This bracket ties a server slide to the rear post of a rack and must follow post depths over 275 mm without tools. The slide is a steel channel 55.4 mm high, its edges curled to 2.47 mm outside radius about lines 25.2 mm from its centre line and 5.75 mm in front of its back; at the shortest setting it ends 39 mm behind the post, the front bracket's tongue on its back ends 582 mm ahead of the post, and a 4 mm depth pin stands out of its back 179 mm ahead of the post, 9 mm above centre. On the post's face sit two rack pins with 5 mm spacers, 6.9 and 51.35 mm above centre and 9.5 mm outboard of the slide's back, and between them, 27.5 mm above centre, a latch 17 mm wide, 19.6 mm over the ears that carry it, swings 15 degrees; the load is 130 N up or down, falling to 90 N at the longest setting, the height limit is 88.9 mm, and 100,000 are needed a year.

The bracket has to guide the slide over a long travel and still hold it straight, so it is a sleeve, 513 mm long, that wraps the channel's edges with 0.2 mm of play. At the longest setting 344 mm still overlap. There the moment at the channel's end is 90 N × 236 mm = 21 N·m, which gives the sleeve only about 14 MPa.

Strength therefore doesn't choose the sheet; forming does. DC01, 1.5 mm thick, takes the 0.8 mm inside bends and is made in a progressive die, then zinc plated.

A slot 279 mm long and 4.6 mm wide runs on the depth pin and ends the travel both ways. The post face is turned outboard and stands 85 mm high. It has 5.1 mm holes for the pins' spacers and a 20 mm window for the latch. The window's outboard edge stops the latch when it is open, and a ledge in it carries the latch's spring.

The model, in CadQuery:

```python
"""Rear bracket right. A long sleeve round the outer member, with the front bracket's end turned to the rear.

The outer member is the slide's channel. X runs up from its centre line, Y to the rear, Z from its back toward the server.
Drawn at the shortest setting, where the post's rear face, on which the bracket lies, is at Y = 636.7.
"""

from math import cos, radians, sin, tan
import cadquery as cq

RAIL_Z = 15.2
DEPTH_STROKE = 275
POST_SPACING = 630
OUTER_T = 1.2
MIDDLE_T = 1.2
BEND_R = 1.0
RACE_R = 1.27
BALL_Z = 5.75
INNER_BALL_X = 19.4
RACE_ANGLE = 30
LAND = 0.2
SIN, COS = sin(radians(RACE_ANGLE)), cos(radians(RACE_ANGLE))
FOLD_X = INNER_BALL_X + (RACE_R + MIDDLE_T + BEND_R) * COS - LAND * SIN
OUTER_BALL_X = 2 * FOLD_X - INNER_BALL_X
RIVET_D = 4
FIT = 0.1
PLAY = 0.2
DEPTH_STOP = (9, 458)
BRACKET_T, BRACKET_R, FACE_Y, FACE_LOW = 1.5, 0.8, 5.2, -RAIL_Z
FLANGE_Y = FACE_Y + BRACKET_T
REAR_FACE = POST_SPACING + 2 * FLANGE_Y
BOTTOM_X, TOP_X, LIP_H, CORNER_R = -29, 57, 5, 12
REAR_PLATE = 70
REAR_LIP = (30, 70)
SLEEVE_Y, SLEEVE_GAP, SLEEVE_ANGLE = (57, 570), 0.2, 35
CREASE_AT, CREASE_SIZE = (42, 611), (22, 1.5, 0.5)
RACK_PINS, RACK_PIN_Z = (6.9, 6.9 + 44.45), -9.5
INSERT_AT = (-20.5, -8.3)
INSERT_D = 7.1
INSERT_PRESS = 0.08
COVER_T = 1
SPACER_D = 5
STRIKE_W, STRIKE_H, STRIKE_END = 6.4, 4.5, (14, 13, 10)  # for the server's own latch, at the front only; here this opening and the insert's hole stay empty
LATCH_X = 27.5
PIVOT_Y = 3.6
PIVOT_Z = -3.8
LATCH_W = 17
LATCH_PLAY = 0.3
LATCH_SWING = 15
PIVOT_GRIP = LATCH_W + 2 * (LATCH_PLAY + COVER_T)
HOOK_T = 1.2
HOOK_BELLY = -6.5
LATCH_WIRE = 0.8
LATCH_COIL_R = 1.6
EMBOSS_R = 0.5


def emboss(length, width, height):
    """Pressed rib: a flat top and walls at 45 degrees."""
    outline = (
        cq.Sketch()
        .rect(length + 2 * height, width + 2 * height)
        .vertices()
        .fillet(EMBOSS_R + height)
    )
    return cq.Workplane("XY").placeSketch(outline).extrude(height, taper=45)


def bracket_end(depth, lip):
    """What both brackets share: side plate, bottom lip, and the face that lies on the post."""
    edge_x, bend = BOTTOM_X + BRACKET_R, BRACKET_R + BRACKET_T
    gap = PIVOT_GRIP + 2 * PLAY
    sill = PIVOT_Z + HOOK_BELLY / cos(radians(LATCH_SWING)) - (FLANGE_Y - PIVOT_Y) * tan(radians(LATCH_SWING))
    ledge = PIVOT_Z - LATCH_COIL_R - LATCH_WIRE / 2
    reach = FACE_Y + bend + PLAY

    plate = (
        cq.Workplane("YZ", origin=(edge_x, 0, 0))
        .moveTo(FACE_Y, FACE_LOW)
        .vLineTo(-bend)
        .tangentArcPoint((bend, bend))
        .hLineTo(depth)
        .vLineTo(-BRACKET_T)
        .hLineTo(FACE_Y + bend)
        .tangentArcPoint((-BRACKET_R, -BRACKET_R))
        .vLineTo(FACE_LOW)
        .close()
        .extrude(TOP_X - edge_x)
        .edges("|Z and >Y and >X")
        .fillet(CORNER_R)
    )
    bottom_lip = (
        cq.Workplane("XZ", origin=(0, lip[0], 0))
        .moveTo(edge_x - bend, LIP_H)
        .vLineTo(BRACKET_R)
        .tangentArcPoint((bend, -bend))
        .hLineTo(edge_x + BRACKET_T)
        .vLineTo(0)
        .hLineTo(edge_x)
        .tangentArcPoint((-BRACKET_R, BRACKET_R))
        .vLineTo(LIP_H)
        .close()
        .extrude(lip[0] - lip[1])
        .edges("|X and >Z")
        .fillet(2)
    )

    # latch window: its sill stops the hooks, its ledge carries the spring
    window = (
        cq.Workplane("XZ")
        .center(LATCH_X, 0)
        .rect(gap, -2 * sill)
        .extrude(-reach)
        .edges("|Y")
        .fillet(0.8)
    )
    spring_ledge = (
        cq.Workplane("XZ")
        .center(LATCH_X, sill)
        .rect(LATCH_W - 2 * HOOK_T - 1, 2 * (ledge - sill))
        .extrude(-reach)
    )
    holes = (
        cq.Workplane("XZ")
        .rect(STRIKE_W, 2 * STRIKE_H)
        .pushPoints([(x, RACK_PIN_Z) for x in RACK_PINS])
        .circle((SPACER_D + FIT) / 2)
        .pushPoints([INSERT_AT])
        .circle((INSERT_D - INSERT_PRESS) / 2)
        .extrude(-reach)
    )
    strike = (
        cq.Workplane("XY")
        .polyline([
            (-STRIKE_W / 2, FACE_Y),
            (STRIKE_W / 2, FACE_Y),
            *zip((STRIKE_W / 2, 0, -STRIKE_W / 2), STRIKE_END),
        ])
        .close()
        .extrude(-BRACKET_T)
    )
    return plate.union(bottom_lip).cut(window.cut(spring_ledge)).cut(holes).cut(strike)


lip_r = RACE_R + OUTER_T + SLEEVE_GAP
web_x = OUTER_BALL_X + lip_r - BRACKET_R
bend = BRACKET_R + BRACKET_T
curl_x, curl_z = 1 - cos(radians(SLEEVE_ANGLE)), sin(radians(SLEEVE_ANGLE))

sleeve = (
    cq.Workplane("XZ", origin=(0, SLEEVE_Y[0], 0))
    .moveTo(0, -BRACKET_T)
    .hLineTo(web_x)
    .tangentArcPoint((bend, bend))
    .vLineTo(BALL_Z)
    .tangentArcPoint((-(lip_r + BRACKET_T) * curl_x, (lip_r + BRACKET_T) * curl_z))
    .polarLine(BRACKET_T + FIT, 90 + SLEEVE_ANGLE)
    .polarLine(BRACKET_T, 180 + SLEEVE_ANGLE)
    .polarLine(BRACKET_T + FIT, SLEEVE_ANGLE - 90)
    .tangentArcPoint((lip_r * curl_x, -lip_r * curl_z))
    .vLineTo(BRACKET_R)
    .tangentArcPoint((-BRACKET_R, -BRACKET_R))
    .hLineTo(0)
    .close()
    .extrude(SLEEVE_Y[0] - SLEEVE_Y[1])
    .mirror("YZ", union=True)
)
neck = cq.Workplane("XY", origin=(0, SLEEVE_Y[1], -BRACKET_T)).box(
    2 * web_x, REAR_FACE - REAR_PLATE - SLEEVE_Y[1], BRACKET_T, centered=(True, False, False)
)
# the depth stop runs here
slot = (
    cq.Workplane("XY")
    .center(DEPTH_STOP[0], DEPTH_STOP[1] - DEPTH_STROKE / 2)
    .slot2D(DEPTH_STROKE + RIVET_D, RIVET_D + 3 * PLAY, 90)
    .extrude(-BRACKET_T)
)
crease = emboss(*CREASE_SIZE).translate((*CREASE_AT, 0))

result = (
    bracket_end(REAR_PLATE, REAR_LIP)
    .mirror("XZ", (0, REAR_FACE / 2, 0))
    .union(neck)
    .union(sleeve)
    .cut(slot)
    .union(crease)
    .cut(crease.translate((0, 0, -BRACKET_T)))
)
```
